- Closes the guard end of the horizontal joint between a gearbox sump and its hood. 25 a year.
- Datum: the ends of the two bearing bars, at the centre line; the top face is level with the split.
- The bars' end faces run from 92 to 155 mm either side of centre. Between them a 184 mm wide end wall sticks out 19 mm.
- The hood's flange lies on top: 16 mm thick, 250 mm wide, reaching 44 mm out.
- Two M12 bolts come down through it at ±62 mm, 31 mm out, and reach 15 mm below the split.
- A 10 mm dowel, 28 mm long and flush with the hood flange's top, lines up the half bores. Seen from above and facing outward, it sits 108 mm left of centre and 31 mm out. The far end's dowel is 90 mm off centre.
- Bolts beside the bearings carry the main lift. This joint has to keep splashed oil in.

The flange continues the split face round the end of the sump, so the hood has something to seal and bolt against. It is laser-cut from S235 and welded in place.

A notch 184 mm wide and 19 mm deep fits it round the end wall. That leaves two 33 mm ears that butt on the bearing bars, so the joint face has no gap at the corners. It is faced together with the rest of the split after welding.

At 13 mm thick it gives the M12 bolts a little over one diameter of thread, and the dowel 28 − 16 = 12 mm of hold. Its bolt holes are tapped, so no loose nuts are needed below.

The dowel hole is reamed through both flanges together, which sets the hood exactly over the sump. Because it is 108 mm off centre and the far one 90 mm, a hood turned end for end won't go on.

The model, in build123d:

```python
"""Lower flange. Drawn up from its underside, so the split is at z = 13; y points outward from the ends of the bars."""

from build123d import *

INSIDE_X = 92
BAR_L = 616
END_Y = 325
END_SKIM = 2
FLANGE_W = 250
FLANGE_Y = 352
FLANGE_ROW = 339
LOWER_FLANGE_T = 13
FLANGE_BOLT_X = (-62, 62)
FLANGE_M = 12
DOWEL_X = (-108, -90)
DOWEL_D = 10
CUT = Mode.SUBTRACT


def flange_row(*across, z=0):
    return [(x, FLANGE_ROW - BAR_L / 2, z) for x in across]


dowel_x = DOWEL_X[0]
thickness = LOWER_FLANGE_T
notch_w = 2 * INSIDE_X
notch_y = END_Y + END_SKIM
hole = FLANGE_M
dowel_x = dowel_x

with BuildPart() as flange:
    with BuildSketch():
        Rectangle(FLANGE_W, FLANGE_Y - BAR_L / 2, align=(Align.CENTER, Align.MIN))
        Rectangle(notch_w, 2 * notch_y - BAR_L, mode=CUT)
    extrude(amount=thickness)
    with Locations(flange_row(*FLANGE_BOLT_X)):
        Hole(hole / 2)
    with Locations(flange_row(dowel_x)):
        Hole(DOWEL_D / 2)  # H7, reamed through both halves together

result = flange.part
```
